A standard servo must stand on edge above a flat deck in the tower of a model submarine. Its body is 40.5 mm high and 20 mm wide, with its middle 35 mm above the deck and 27 mm of depth behind its mounting tabs; the four tab holes are 48 mm apart in height and 10 mm across. Its lead, three 1.2 mm wires side by side, leaves the body's left side, seen from the front, 22 mm behind the tabs and 19 mm above the deck. Measured back from the plane on which the tabs rest, the deck has M3 threaded holes at 15 and 23 mm on the servo's centre line, and an 8 mm post at 35 mm. The servo's linkage pulls or pushes vertically with up to 64 N, 19 mm in front of that plane. The space is dry but may be damp; ten are needed each year.

An upright face and a foot make an angle, so one bend does it. I use 3.04 mm aluminium 5052-H32, which bends without cracking at a 4 mm inside radius and doesn't rust.

The upright is 31 mm wide and 64 mm high. Its window is 20.5 × 41 mm, 0.5 mm over the servo's body each way, with four M3 threaded holes round it, so no nuts have to be held behind. The lower pair is only 2.4 mm clear of the bend, where about twice the sheet's thickness, 6 mm, is needed to keep finished holes from being pulled oval. So these two are drilled and tapped after bending.

A plain window wouldn't let the servo's lead through: the body goes in from the front with its lead ahead of it, and the 1.2 mm wires would find at most 0.5 mm beside it. So the window's left edge, seen from the front, has a notch 2 mm deep and 5 mm high, with its middle 19 mm above the deck. Its corners are rounded to 1 mm, because the strip beside it is bent under load.

The foot runs back 28 mm under the servo and stops short of the post. Its two 3.4 mm holes lie below the servo's body, so the foot is screwed down first.

The linkage's 64 N acts about 20 mm from the sheet's middle, 1.3 N·m. Beside the window only 10.5 mm of width remains: 1,300 / (10.5 × 3.04² / 6) = 80 MPa, under half of yield. The lead's notch leaves 3.25 mm of the left strip's 5.25 mm, and that strip still carries about half the moment: 650 / (3.25 × 3.04² / 6) = 130 MPa, two thirds of the typical 193 MPa, which still holds.

CAD program (CadQuery, mm):

```python
"""Servo bracket."""

import cadquery as cq

M3_CLEAR = 3.4
DECK_Z = 28
SHEET, BEND_R = 3.04, 4  # deck and bracket
BRACKET_WIDTH = 31
BRACKET_FOOT = 28
BRACKET_HOLES = (15, 23)
SERVO_LENGTH = 40.5
SERVO_WIDTH = 20
SERVO_HOLES = (10, 48)
SERVO_Z = 66
SERVO_WINDOW = SERVO_WIDTH + 0.5, SERVO_LENGTH + 0.5
LEAD_NOTCH, LEAD_NOTCH_HEIGHT, LEAD_NOTCH_Z = 2, 5, 19  # the servo's lead passes the window here; Z counts from the deck
DECK_TOP = DECK_Z + SHEET
BRACKET_HEIGHT = SERVO_Z + SERVO_HOLES[1] / 2 + 5 - DECK_TOP

angle = (
    cq.Workplane("YZ")
    .polyline([(0, 0), (BRACKET_FOOT, 0), (BRACKET_FOOT, SHEET), (SHEET, SHEET), (SHEET, BRACKET_HEIGHT), (0, BRACKET_HEIGHT)])
    .close()
    .extrude(BRACKET_WIDTH / 2, both=True)
    .edges(cq.selectors.NearestToPointSelector((0, SHEET, SHEET)))
    .fillet(BEND_R)
    .edges(cq.selectors.NearestToPointSelector((0, 0, 0)))
    .fillet(BEND_R + SHEET)
)

servo = cq.Workplane("XZ", origin=(0, 0, SERVO_Z - DECK_TOP))
window = servo.rect(*SERVO_WINDOW).extrude(-SHEET)
servo_holes = servo.rarray(*SERVO_HOLES, 2, 2).circle(1.5).extrude(-SHEET)
lead_notch = (
    cq.Workplane("XZ", origin=(-SERVO_WINDOW[0] / 2, 0, LEAD_NOTCH_Z))
    .rect(2 * LEAD_NOTCH, LEAD_NOTCH_HEIGHT)
    .extrude(-SHEET)
    .edges("|Y")
    .fillet(1)
)
foot_holes = (
    cq.Workplane("XY")
    .pushPoints([(0, y) for y in BRACKET_HOLES])
    .circle(M3_CLEAR / 2)
    .extrude(SHEET)
)

bracket = angle.cut(window).cut(servo_holes).cut(lead_notch).cut(foot_holes)

result = bracket
```
